Coolant must stay out of a motor's connector box, whose lid closes on a joint sloped at 30 degrees. This part seals that joint. Sizes are from the middle of the joint, across the slope (y) and as seen from above (x).

- Box and lid are 62 square from above, with 9 mm recesses in the corners and walls of about 3.5.
- The two faces are parallel, and stops hold them 1.15 apart.
- Upright steel bushes, 7 across, pass through the joint at (0, ±25). The screw holes inside them are not sealed, so they must lie outside the seal.
- Cutting oil and coolant; warm from the motor.
- 3,000 a year, replaced when a lid is damaged.

Fluororubber stands up to oil and heat. The gasket is flat, so a steel-rule die cuts it from sheet, and no mould is needed.

- It is 1.5 thick in a 1.15 gap, a squeeze of 23%. Beside the screws the stops set that, whatever the torque.
- On the slope the joint is longer than it looks from above. The outline is therefore stretched by 1 / cos 30 = 1.155 in one direction, to 60.8 x 70.2.
- The web is 3.3 wide across the slope, about the width of the wall under it, and follows the corner recesses.
- On both sides it bends inward round the bush, so the screw holes stay on the wet side. The notches are longer than the bush, since an upright bush crosses a sloped sheet at an angle.

The model, in build123d:

```python
"""Lid gasket."""

from functools import cache
from math import cos, radians, sin
from build123d import *

BOX = 62
SCALLOP, SCALLOP_R = 9, 5
JOINT_ANGLE = 30
GASKET_T = 1.5
LID_SCREW_Y = 25
BUSH = (4.2, 7, 12)
BUSH_HOLE = 7.1


def polar(r, angle):
    return r * cos(radians(angle)), r * sin(radians(angle))


def rotated(corners, angle):
    c, s = polar(1, angle)
    return [(x * c - y * s, x * s + y * c, *rest) for x, y, *rest in corners]


def quartered(corners):
    """The corners of one quarter, repeated all round."""
    return [p for angle in (0, 90, 180, 270) for p in rotated(corners, angle)]


def outline(corners, plane=Plane.XY):
    """A face through corners (x, y), or (x, y, radius) where they are rounded."""
    with BuildSketch(plane) as sketch:
        with BuildLine():
            Polyline([c[:2] for c in corners], close=True)
        make_face()
        for x, y, radius in (c for c in corners if len(c) == 3):
            fillet(sketch.vertices().sort_by_distance((x, y, 0))[0], radius)
    face = sketch.sketch.face()
    return face if face.normal_at().dot(plane.z_dir) > 0 else -face


def cross(half, flat, edge_r, recess_r, roof=0):
    """Corners of a square with recessed corners; roof raises its top side."""
    corners = quartered([(half, flat, edge_r), (flat, flat, recess_r), (flat, half, edge_r)])
    return [(x, y + roof * (y > half - 0.01), r) for x, y, r in corners]


@cache
def lid_gasket_sketch():
    """Longer than it is wide, since it lies on the slope."""
    stretch, half, web = 1 / cos(radians(JOINT_ANGLE)), BOX / 2 - 0.6, 3.3
    with BuildSketch() as sketch:
        for size, edge_r, recess_r, mode in ((half, 1, SCALLOP_R + 1, Mode.ADD), (half - web, 1, SCALLOP_R + 2.5, Mode.SUBTRACT)):
            add(outline([(x * stretch, y, r) for x, y, r in cross(size, size - SCALLOP, edge_r, recess_r)]), mode=mode)
        # on each side it bends in round the screw's bush, which stays outside the seal
        reach, length = half - LID_SCREW_Y + BUSH_HOLE / 2, BUSH_HOLE * stretch + GASKET_T + 0.2
        for side in (-1, 1):
            with Locations((0, side * half)):
                RectangleRounded(length + 2 * web, 2 * (reach + web), BUSH[1] / 2 + web)
                RectangleRounded(length, 2 * reach, BUSH[1] / 2, mode=Mode.SUBTRACT)
        Rectangle(2 * BOX, 2 * half, mode=Mode.INTERSECT)
    return sketch.sketch


with BuildPart() as gasket:
    extrude(lid_gasket_sketch(), amount=GASKET_T)

result = gasket.part
```
